Each of the 18 slots in a motor's stator has to be closed toward the rotor, so that no wire can touch iron or come out; that makes 180,000 closures a year. Measured from the motor's axis, the slot's mouth is 2 mm wide from 20.5 to 21.2 mm, opens to 3.9 mm at 22 mm, and from there its flanks spread by 10° each; an insulating liner 0.25 mm thick covers them from 22 mm outward and stands 2 mm out of the 80 mm stack at both ends. The rotor's radius is 20 mm, the winding runs on up to 700 V and may reach 155 °C for short times, and at least 2 mm of surface must lie between copper and iron everywhere.

A flat strip would leave a gap at each edge where a wire could find the iron. I fold a strip of 0.25 mm aramid-faced polyester into a U instead, with its round back under the tooth tips and its legs inside the liner. It is cut on a steel-rule die and folded hot over a form, which is cheap at 180,000 a year.

The legs reach 25.5 mm from the axis and the liner starts at 22 mm, so they lap by 3.5 mm. That is the way from copper to iron past a leg. At the ends the wedge is as long as the liner, 84 mm, and stands 2 mm out of the stack.

The back bulges slightly into the slot's mouth, to 20.95 mm from the axis, and stays 0.95 mm clear of the rotor. How long PET lasts near 155 °C under varnish is to be tested.

The part in CadQuery (millimetres):

```python
"""Slot wedge. A U under the tooth tips; its legs lap inside the liner, so the way from copper to iron is 3.5 long."""

import math
import cadquery as cq

SLOTS = 18
SLOT_PITCH = 360 / SLOTS
SHEET_T, SHEETS = 0.5, 160
STACK_L = SHEETS * SHEET_T
TOOTH_W = 3.8
SLOT_TOP = 22
SLOT_FLOOR = 31.5
LINER_T, LINER_CUFF, WEDGE_CENTRE, WEDGE_LAP = 0.25, 2, 22.75, 3.5
WEDGE_END = SLOT_TOP + WEDGE_LAP


def slope(angle):
    return math.tan(math.radians(angle))


def slot_half(x, inset=0.0):
    """Half the width of the slot on +X between its parallel teeth."""
    return x * slope(SLOT_PITCH / 2) - (TOOTH_W / 2 + inset) / math.cos(math.radians(SLOT_PITCH / 2))


def round_ended(side, tip):
    """The points of one side and their mirror images, closed by an arc through (tip, 0)."""
    other = [(x, -y) for x, y in side]
    return (
        cq.Workplane("XY")
        .polyline([*reversed(side), *other])
        .threePointArc((tip, 0), side[-1])
        .close()
    )


FLANK_SINE = math.sin(math.radians(SLOT_PITCH / 2))


def wedge_r(inset):
    return WEDGE_CENTRE * FLANK_SINE - TOOTH_W / 2 - inset


def wedge_flank(inset, end):
    """From end to where the flank meets the wedge's round back."""
    return [(x, slot_half(x, inset)) for x in (end, WEDGE_CENTRE - wedge_r(inset) * FLANK_SINE)]


outer, inner = (
    round_ended(wedge_flank(inset, end), WEDGE_CENTRE - wedge_r(inset)).extrude(STACK_L / 2 + LINER_CUFF, both=True)
    for inset, end in ((LINER_T, WEDGE_END), (2 * LINER_T, SLOT_FLOOR))
)

result = outer.cut(inner)
```
